The flaps of a lamp's barn door hang on a closed square of rod. At each hinge a thin spring liner grips the rod. This part goes round the liner, ties it to the flap and shields it from knocks.

Interfaces, from the rod's axis and the flap's mid-plane through it:
- Liner: 13 mm wide, 5.64 mm outside diameter on the rod. Its two tails lie on the flap from 7.7 to 17 mm.
- Flap and tails together are 1.3 mm thick, held by an M4 screw at 12 mm.
- The liner's eye must stay free, or its grip changes.
- The rod has no open end to thread the part over.
- Room: 7 mm round the axis; the flap is flat out to 23 mm.
- Load: half of a 10 N push on the flap, 106 mm from the axis.
- Outdoor use.
- Output: 16,000 a year.

A loop of 1.2 mm DC01 strip, 13 mm wide like the liner, covers it fully. Its eye is 6.1 mm, which leaves (6.1 - 5.64) / 2 = 0.23 mm all round. The strap's own paint, about 0.07 mm thick, takes that down to 0.16 mm, so the liner alone still sets the grip. Outside, the eye is 8.5 mm across and keeps within the room.

The rod is closed, so the strap is formed with its rear leg standing 60° open, hooked over the liner and pinched shut. That asks for soft steel and bends of no less than one thickness; the necks have a 1.2 mm radius.

Both legs lie flat on the tails from 7.7 mm and end at 18.5 mm, beyond the tails. The 4.5 mm holes allow for paint and for the pinching, and leave 4.25 mm of steel to the tip.

At 16,000 a year a small die and a multi-slide pay off. The straps are then tumbled to take off the burrs, and dip painted.

The model, in CadQuery:

```python
"""Strap. Hooked over the liner with its rear leg open, then pinched shut."""

from math import acos, cos, hypot, sin
import cadquery as cq

FLAP_T = 0.8
STRAP_W, STRAP_T = 13, 1.2
STRAP_HOLE, STRAP_TIP = 12, 18.5
STRAP_EYE = 6.1
NECK_R, NECK_END = 1.2, 7.7
LINER_T = 0.25
M4_CLEAR = 4.5
LINER_FACE = FLAP_T / 2 + LINER_T
LEG_FACE = LINER_FACE + STRAP_T
NECK_CENTRE = LEG_FACE + NECK_R  # the necks of strap and liner share it


def flank(eye_d, t, face):
    """Angle of the straight that runs from a loop's eye to its neck, in radians; face is the outside of its leg."""
    reach, span = eye_d / 2 + t + NECK_CENTRE - face, hypot(NECK_END, NECK_CENTRE)
    return acos(NECK_CENTRE / span) - acos(reach / span)


def loop(eye_r, face, angle, tip):
    """Filled loop with an eye of radius eye_r and legs at +-face, closed at the tip."""
    neck_r = NECK_CENTRE - face

    def neck(a):
        return NECK_END - neck_r * sin(a), NECK_CENTRE - neck_r * cos(a)

    mid_y, mid_z = neck(angle / 2)
    end_y, end_z = neck(angle)
    eye_y, eye_z = eye_r * sin(angle), eye_r * cos(angle)
    return (
        cq.Workplane("YZ")
        .moveTo(tip, face)
        .lineTo(NECK_END, face)
        .threePointArc((mid_y, mid_z), (end_y, end_z))
        .lineTo(eye_y, eye_z)
        .threePointArc((-eye_r, 0), (eye_y, -eye_z))
        .lineTo(end_y, -end_z)
        .threePointArc((mid_y, -mid_z), (NECK_END, -face))
        .lineTo(tip, -face)
        .close()
        .extrude(STRAP_W / 2, both=True)
    )


eye_d = STRAP_EYE
t = STRAP_T
face = LEG_FACE
tip = STRAP_TIP

angle = flank(eye_d, t, face)
strip = loop(eye_d / 2 + t, face, angle, tip).cut(loop(eye_d / 2, face - t, angle, tip))
hole = (
    cq.Workplane("XY")
    .center(0, STRAP_HOLE)
    .circle(M4_CLEAR / 2)
    .extrude(2 * face, both=True)
)

result = strip.cut(hole)
```
